Two of these hold the driven lower wheels of a panel-washing carriage under its lower beam; 80 a year.

Datum: the wheel's axis at the gearbox's mounting face. Up is away from the glass.

- Gearbox face 46 x 32, its middle 8.5 to one side of the shaft. M3 threads on 33 x 18 about that middle; round boss 10 across and 0.8 high at the shaft.
- The wheel's hub starts 4.5 in front of the face and its tyre 5 in front. The tyre's middle is 18 in front.
- The beam's underside is 24 above the axis. Three shims of 0.5 lie under it, so the bracket's seat is 22.5 above the axis; it is 20 wide, centred 17 behind the face. Two M3 screws come down through it, 33 apart, centred over the gearbox.
- The screws need threads here, as there is no room for a spanner.
- Loads: 15 N up at the tyre; 40 N sideways on the gearbox's end in a jam.
- Spray, outdoors.

The gearbox face is upright and the seat is flat, so the bracket is an L: 5052 sheet, laser-cut and bent once. Both legs are 46 mm wide, like the gearbox.

The space before the wheel sets the gauge. With 2 mm sheet and button heads 1.65 mm high, the stack is 3.65 mm, which clears the hub at 4.5 mm and the tyre at 5 mm.

A 10.3 mm hole fits over the gearbox's boss and centres the shaft. Four 3.4 mm holes take the face screws. The flange runs back over the gearbox to the far edge of the seat, and two 4.2 mm holes in it take clinch nuts for the screws from above.

The tyre's 15 N bends the flange most at the seat's front edge, 25 mm from the tyre's middle: 375 N mm on 46 x 2² / 6 = 31 mm³, or 12 MPa. The jam pushes along the 46 mm width, where the bracket is stiff.

The model, in CadQuery:

```python
"""Lower motor bracket. The origin is on the wheel's axis at the plate's front, 2 in front of the gearbox's face.
Y points away from the glass, and z back over the gearbox."""

import cadquery as cq

BEAM = 20
BEAM_Y = 180
BEAM_Z = 66  # its middle
BEAM_UNDER = BEAM_Z - BEAM / 2
SHEET = 2
BEND_R = 2
M3_CLEAR = 3.4
CLINCH_HOLE = 4.2
WORM_BOX_L = 46
WORM_BOX_W = 32
WORM_END = 14.5
WORM_BOSS = 10
WORM_HX = 33
WORM_HY = 18
WORM_MID = WORM_END - WORM_BOX_L / 2
WORM_HOLES = [(WORM_MID + x * WORM_HX / 2, y * WORM_HY / 2) for x in (-1, 1) for y in (-1, 1)]
TYRE_D = 65
TYRE_SQUEEZE = 0.5
ROLLING_R = TYRE_D / 2 - TYRE_SQUEEZE
LOWER_FACE_Y = -163
SHIM_T, SHIMS = 0.5, 3  # over each lower motor bracket
LOWER_SEAT_Z = BEAM_UNDER - SHIMS * SHIM_T
LOWER_DROP = LOWER_SEAT_Z - ROLLING_R
SIDES = (-1, 1)


def flanged_plate(face, middle, width, drop, reach, holes):
    """A plate on z = 0, with a flange bent up at y = drop. holes: (x, height over the plate, diameter) in the flange."""
    line, top = drop - SHEET - BEND_R, SHEET + BEND_R
    plate = cq.Workplane("XY").placeSketch(face).extrude(SHEET)
    bend = (
        cq.Workplane("XZ", origin=(middle, line, 0))
        .moveTo(0, SHEET / 2)
        .rect(width, SHEET)
        .revolve(90, (0, top), (1, top))
    )
    flange = (
        cq.Workplane("XZ", origin=(middle, drop, 0))
        .moveTo(0, (top + SHEET + reach) / 2)
        .rect(width, SHEET + reach - top)
        .extrude(SHEET)
        .edges("|Y and >Z")
        .fillet(2)
    )
    for x, behind, d in holes:
        flange = flange.cut(
            cq.Workplane("XZ", origin=(middle, drop, SHEET)).moveTo(x, behind).circle(d / 2).extrude(SHEET)
        )
    return plate.union(bend).union(flange)


def worm_face(drop):
    line = drop - SHEET - BEND_R
    return (
        cq.Sketch()
        .push([(WORM_MID, (line - WORM_BOX_W / 2) / 2)])
        .rect(WORM_BOX_L, line + WORM_BOX_W / 2)
        .reset()
        .vertices("<Y")
        .fillet(3)
        .reset()
        .circle(WORM_BOSS / 2 + 0.15, mode="s")  # pilot for the gearbox's bush
        .push(WORM_HOLES)
        .circle(M3_CLEAR / 2, mode="s")
        .reset()
    )


behind = LOWER_FACE_Y + BEAM_Y

result = flanged_plate(worm_face(LOWER_DROP), WORM_MID, WORM_BOX_L, LOWER_DROP, behind + BEAM / 2, [(s * WORM_HX / 2, behind, CLINCH_HOLE) for s in SIDES])
```
